The front end of a 28 mm brushless motor must hold the rotor's bearing and join motor and gearbox. Use the middle of the mounting face as datum: z to the rear, x sideways, y down. The gearbox wall has a 7.6 mm pilot hole, a 2.1 mm hole at y = -6.25 and two M2.5 screws at x = ±6.25 that reach 6.3 mm in. A 3 x 7 x 3 mm ball bearing starts at z = 1, takes up to 35 N of thrust, and arrives on the rotor from behind while the magnet pulls it aside; a 4.2 mm hub turns in front of it. The steel can has a 26.8 mm bore from z = 4.3 to 6.5, a lip that closes in front to 25.4 mm, and a 2 mm slot on the underside. Three 2.4 mm stator legs end at z = 5, at (5.5, -9.5), (-11, 0) and (6.3, 9.0). Output: 50,000 yearly.

One zinc die casting can place bearing, gearbox, can and stator relative to each other, so all locating features but the bearing seat are used as cast. That seat is bored, true to the pilot, and the two screw holes are opened and tapped.

The 7.5 mm pilot centres the motor and a 2 mm peg sets its angle. A 25.2 mm nose passes the can's lip; behind it a 26.76 mm flange, rounded in front, fills the can's bore and gives the lip a shoulder to close on. A lug 1.9 mm wide sets the can's angle.

The bearing seat is 7.02 mm, a sliding fit for bonding, and its mouth widens to 8 mm to catch the bearing as the magnet pulls. A lip with a 5 mm hole backs the outer ring. Pockets 1.5 mm deep take the uneven legs, so the stator fits one way only. The rest is hollowed to a 1.5 mm front wall, with full 6.5 mm bosses for the screws.

The model, in build123d:

```python
"""Front shield. It carries the front bearing and the motor's threads, and stands between the gearbox and the can's rolled lip."""

from math import cos, radians, sin, tan
from build123d import *

BOSS_DRAFT = 4
EDGE_R, ROOT_R = 0.4, 0.4
LEAD_IN = 0.3
CAN_D = 28
CAN_FRONT = 3
CAN_R = 1.3
CAN_T = 1
CAN_LIP_T = 0.6
SHIELD_SEAT = CAN_D - 2 * CAN_LIP_T
CURL_Z = CAN_FRONT + CAN_R  # in front of this, the can's lip is rolled over the shield
SHIELD_D = 25.2
SHIELD_L, SHIELD_T, SHIELD_RIM, SHIELD_HUB_D, SHIELD_BOSS_D, SHIELD_PLAY = 6.5, 1.5, 1.2, 9.6, 4.4, 0.04
KEY_ANGLE, KEY_W, KEY_L, KEY_PLAY = 90, 2, 1.2, 0.1  # the shield's lug clocks the can, on the underside
BEARING_D = 7
BEARING_SEAT = BEARING_D + 0.02
SEAT_MOUTH, SEAT_MOUTH_L = 8, 2  # catches the front bearing when the magnet pulls the rotor aside
PILOT_D = 7.5
PILOT_L = 1.5
LIP_HOLE = 5
MOTOR_PCD = 12.5
MOTOR_THREAD = 2.5
MOTOR_DRILL = 2.05
MOTOR_SCREWS = [(k * MOTOR_PCD / 2, 0) for k in (-1, 1)]
PEG_D, PEG_L = 2, 1.2  # above the pilot, on the screws' circle: it clocks the motor on the housing
FRONT_BEARING_Z = 1
LEG_D = 2.4
LEG_AT = 11
LEG_POCKET = 1.5
LEG_PLAY = 0.1
PHASE_TEETH, LEG_SHIFT = (60, 180, 300), (0, 0, 5)  # one leg stands aside, so that shield and stator fit one way only
LEG_ANGLES = [tooth + shift for tooth, shift in zip(PHASE_TEETH, LEG_SHIFT)]
LEGS = [(LEG_AT * cos(radians(angle)), LEG_AT * sin(radians(angle))) for angle in LEG_ANGLES]
UP = (Align.CENTER, Align.CENTER, Align.MIN)


def slope(angle):
    return tan(radians(angle))


def turned(*corners):
    """A half section for revolving about Z, from (diameter, z) corners."""
    with BuildSketch(Plane.XZ) as section:
        Polygon(*[(d / 2, z) for d, z in corners], align=None)
    return section.sketch


def tool(section):
    """A hole's section revolved, to be set in at several places."""
    with BuildPart() as hole:
        revolve(section, Axis.Z)
    return hole.part


def level(shape, z):
    """The edges that lie flat at that height."""
    return shape.edges().filter_by(lambda e: abs(e.bounding_box().min.Z - z) < 1e-4 and abs(e.bounding_box().max.Z - z) < 1e-4)


def shield_room():
    """The hollow in the front shield, between its rim, its hub and its bosses."""
    depth = SHIELD_L - SHIELD_T
    with BuildPart() as room:
        with BuildSketch(Plane.XY.offset(SHIELD_L)) as plan:
            Circle(SHIELD_D / 2 - SHIELD_RIM + depth * slope(BOSS_DRAFT) / 2)
            Circle(SHIELD_HUB_D / 2, mode=Mode.SUBTRACT)
            with Locations(*MOTOR_SCREWS):
                Circle(SHIELD_BOSS_D / 2, mode=Mode.SUBTRACT)
            with Locations(*[(x, -y) for x, y in LEGS]):
                Circle(SHIELD_BOSS_D / 2, mode=Mode.SUBTRACT)
            with Locations((-(MOTOR_PCD / 2 + LEG_AT) / 2, 0)):  # a rib where two bosses stand close
                Rectangle(LEG_AT - MOTOR_PCD / 2, SHIELD_BOSS_D - 1.4, mode=Mode.SUBTRACT)
            fillet(plan.vertices().filter_by(lambda v: abs(v.Y) > 1 and abs(abs(v.Y) - LEGS[0][1]) > 1e-3), 0.8)
        extrude(amount=-depth)
        draft(room.faces().filter_by(lambda f: abs(f.normal_at().Z) < 0.5), Plane(origin=(0, 0, SHIELD_L), z_dir=(0, 0, -1)), BOSS_DRAFT / 2)
        fillet(level(room, SHIELD_T), ROOT_R)
    return room.part


def front_shield_casting():
    flange, flange_z, core = SHIELD_SEAT - SHIELD_PLAY, CAN_FRONT + CAN_LIP_T, BEARING_D - 0.5
    with BuildPart() as shield:
        with BuildSketch(Plane.XZ) as section:
            corners = [(LIP_HOLE, FRONT_BEARING_Z), (LIP_HOLE + 0.2, -PILOT_L), (PILOT_D - 2 * LEAD_IN, -PILOT_L), (PILOT_D, LEAD_IN - PILOT_L), (PILOT_D, 0),
                       (SHIELD_D - 0.2, 0), (SHIELD_D, flange_z), (flange, flange_z), (flange, SHIELD_L - LEAD_IN), (flange - 2 * LEAD_IN, SHIELD_L),
                       (core + 0.4, SHIELD_L), (core, FRONT_BEARING_Z)]
            Polygon(*[(d / 2, z) for d, z in corners], align=None)
            for k, r in ((5, EDGE_R), (7, CAN_R - CAN_LIP_T)):
                fillet(section.vertices().sort_by_distance((corners[k][0] / 2, corners[k][1], 0))[0], r)
        revolve(axis=Axis.Z)
        add(shield_room(), mode=Mode.SUBTRACT)
        with Locations((0, 0, CURL_Z)), PolarLocations(CAN_D / 2 - KEY_PLAY, 1, KEY_ANGLE):
            Box(CAN_T, KEY_W - KEY_PLAY, KEY_L, align=(Align.MAX, Align.CENTER, Align.MIN))
        with Locations((0, -MOTOR_PCD / 2)):
            add(tool(turned((0, 0), (PEG_D, 0), (PEG_D - 0.1, LEAD_IN - PEG_L), (PEG_D - 0.1 - 2 * LEAD_IN, -PEG_L), (0, -PEG_L))))
        pocket, floor = LEG_D + LEG_PLAY, SHIELD_L - LEG_POCKET
        with Locations(*[(x, -y) for x, y in LEGS]):  # the stator's legs stand in these; LEGS lists them mirrored, so y changes its sign
            add(tool(turned((0, floor), (pocket, floor), (pocket + 0.1, SHIELD_L - LEAD_IN), (pocket + 2 * LEAD_IN, SHIELD_L), (0, SHIELD_L))), mode=Mode.SUBTRACT)
        with Locations(*MOTOR_SCREWS):
            Cone(MOTOR_DRILL / 2 - 0.3, MOTOR_DRILL / 2 - 0.05, SHIELD_L, align=UP, mode=Mode.SUBTRACT)
    return shield.part


with BuildPart() as shield:
    add(front_shield_casting())
    revolve(turned((0, FRONT_BEARING_Z), (BEARING_SEAT, FRONT_BEARING_Z), (BEARING_SEAT, SHIELD_L - SEAT_MOUTH_L), (SEAT_MOUTH, SHIELD_L), (0, SHIELD_L)), Axis.Z, mode=Mode.SUBTRACT)
    with Locations(*MOTOR_SCREWS):
        add(tool(turned((0, 0), (MOTOR_THREAD + 0.4, 0), (MOTOR_THREAD, 0.2), (MOTOR_THREAD, SHIELD_L), (0, SHIELD_L))), mode=Mode.SUBTRACT)

result = shield.part
```
